Design the upright between a wardrobe's left hanging bay and its middle bay of drawers and shelves. It stands between a bottom and a top 1,872 mm apart, each with bolts 69 and 453 mm and dowels 101 and 421 mm behind the front edge. From its foot, the hanging side takes a hat shelf at 1,622.5 mm, on the same bolt and dowel spacing, and rail-support screws at 1,519 and 1,551 mm, 270 mm back. The other side takes a deck at 785.5 mm, also on that spacing; 26 mm high drawer runners centred 21, 341 and 661 mm up, screwed 37 and 389 mm back; and 5 mm shelf pins 37 and 485 mm back, near 1,141 and 1,493 mm, adjustable by 64 mm each way. Back sheets are clipped to its rear edge, 547 mm back, at five heights from 168 mm, 384 mm apart. It carries about 900 N. Yearly need: 10,000.

Both faces are drilled, so the main risk is two holes meeting inside the board. I use foil-faced 15 mm MDF with 12 mm deep holes. Two of them back to back would break through, and at the given positions none are.

The cams that lock the top and bottom go in the hanging-bay face, 34 mm from each end. On the other face, the lowest runner would overlap the bottom pair. Each end has 8 mm bores: 34 mm deep for the bolts and 20 mm for the dowels.

Shelf pins get five holes at 32 mm pitch at each place, 9 mm deep. The rear edge has 2.5 mm pilots, 25 mm deep, for the clip screws. The board is sawn 1 mm shallow at the front for edge band.

CAD program (FreeCAD, mm):

```python
"""Left partition. Origin: middle of the front edge's foot."""

import FreeCAD as App
import Part
from FreeCAD import Vector

DEPTH = 547
HEIGHT = 1972
BOARD = 15
BAND = 1
PLINTH_H = 70
FLOOR_Z, CEILING_Z = PLINTH_H + BOARD, HEIGHT - BOARD
ROOM_H = CEILING_Z - FLOOR_Z
DECK_Z, HAT_Z = 863, 1700  # the deck over the drawers and the hat shelves are fixed
BACK_MID_Z = (HEIGHT + PLINTH_H) / 2
CLIP_PILOT_L = 25
CLIP_Z = [BACK_MID_Z + i * 384 for i in range(-2, 3)]
GRID, SET_BACK, SYSTEM_D, BLIND = 32, 37, 5, 12
ROW_Y = (SET_BACK, SET_BACK + 14 * GRID)
CENTRE_PIN_Z = (1226, 1578)
PIN_IN = 8
CAM_D = 15
CAM_BACK = 34
CAM_BELOW = 4.5
BOLT_BORE = 8
DOWEL_D = 8
EDGE_BORE_L = 20
CAM_Y = (ROW_Y[0] + GRID, ROW_Y[1] - GRID)
DOWEL_Y = (CAM_Y[0] + GRID, CAM_Y[1] - GRID)
PILOT_D = 2.5
DRAWER_GAP = 3
FRONT_Z = 68
DEEP_H = 317
DRAWER_Z = [FRONT_Z + i * (DEEP_H + DRAWER_GAP) for i in range(3)]
BOX_UP = 23
CHANNEL_Z = 2
CHANNEL_H = 26
RUNNER_FIX_Y = (SET_BACK, SET_BACK + 11 * GRID)
RUNNER_FIX_Z = CHANNEL_Z + CHANNEL_H / 2
RAIL_Y, RAIL_Z = 270, 1600
SUPPORT_FIX_Y = (4, 4 + GRID)


def drill(part, points, inward, d, depth):
    """Flat-bottomed holes square to a side, from points on that face."""
    return part.cut([Part.makeCylinder(d / 2, depth, point, inward) for point in points])


def drill_face(part, x, points, d, depth):
    """Holes from (y, z) points on the broad face at x, towards the board's middle."""
    return drill(part, [Vector(x, y, z) for y, z in points], Vector(-x, 0, 0), d, depth)


def bore_joint_face(part, x, z):
    """Holes for two bolts and two dowels, in a row at height z."""
    part = drill_face(part, x, [(y, z) for y in CAM_Y], SYSTEM_D, BLIND)
    return drill_face(part, x, [(y, z) for y in DOWEL_Y], DOWEL_D, BLIND)


def bore_hanging_bay(part, x, z0):
    """Holes for the hat shelf and the rail support, in a panel whose foot is at z0."""
    part = bore_joint_face(part, x, HAT_Z + BOARD / 2 - z0)
    return drill_face(part, x, [(RAIL_Y, RAIL_Z + up - z0) for up in SUPPORT_FIX_Y], SYSTEM_D, BLIND)


face = BOARD / 2
left = -face
right = face

partition = Part.makeBox(BOARD, DEPTH - BAND, ROOM_H, Vector(-face, BAND, 0))
partition = drill_face(
    partition, left, [(y, z) for y in CAM_Y for z in (CAM_BACK, ROOM_H - CAM_BACK)], CAM_D, face + CAM_BELOW
)
for z, inward in ((0, Vector(0, 0, 1)), (ROOM_H, Vector(0, 0, -1))):
    partition = drill(partition, [Vector(0, y, z) for y in CAM_Y], inward, BOLT_BORE, CAM_BACK)
    partition = drill(partition, [Vector(0, y, z) for y in DOWEL_Y], inward, DOWEL_D, EDGE_BORE_L)
partition = drill(
    partition, [Vector(0, DEPTH, z - FLOOR_Z) for z in CLIP_Z], Vector(0, -1, 0), PILOT_D, CLIP_PILOT_L
)
partition = bore_hanging_bay(partition, left, FLOOR_Z)
partition = bore_joint_face(partition, right, DECK_Z + BOARD / 2 - FLOOR_Z)
partition = drill_face(
    partition,
    right,
    [(y, z + i * GRID - FLOOR_Z) for y in ROW_Y for z in CENTRE_PIN_Z for i in range(-2, 3)],
    SYSTEM_D,
    PIN_IN + 1,
)
partition = drill_face(
    partition,
    right,
    [(y, z + BOX_UP + RUNNER_FIX_Z - FLOOR_Z) for z in DRAWER_Z for y in RUNNER_FIX_Y],
    SYSTEM_D,
    BLIND,
)

result = partition
Part.show(result)
```
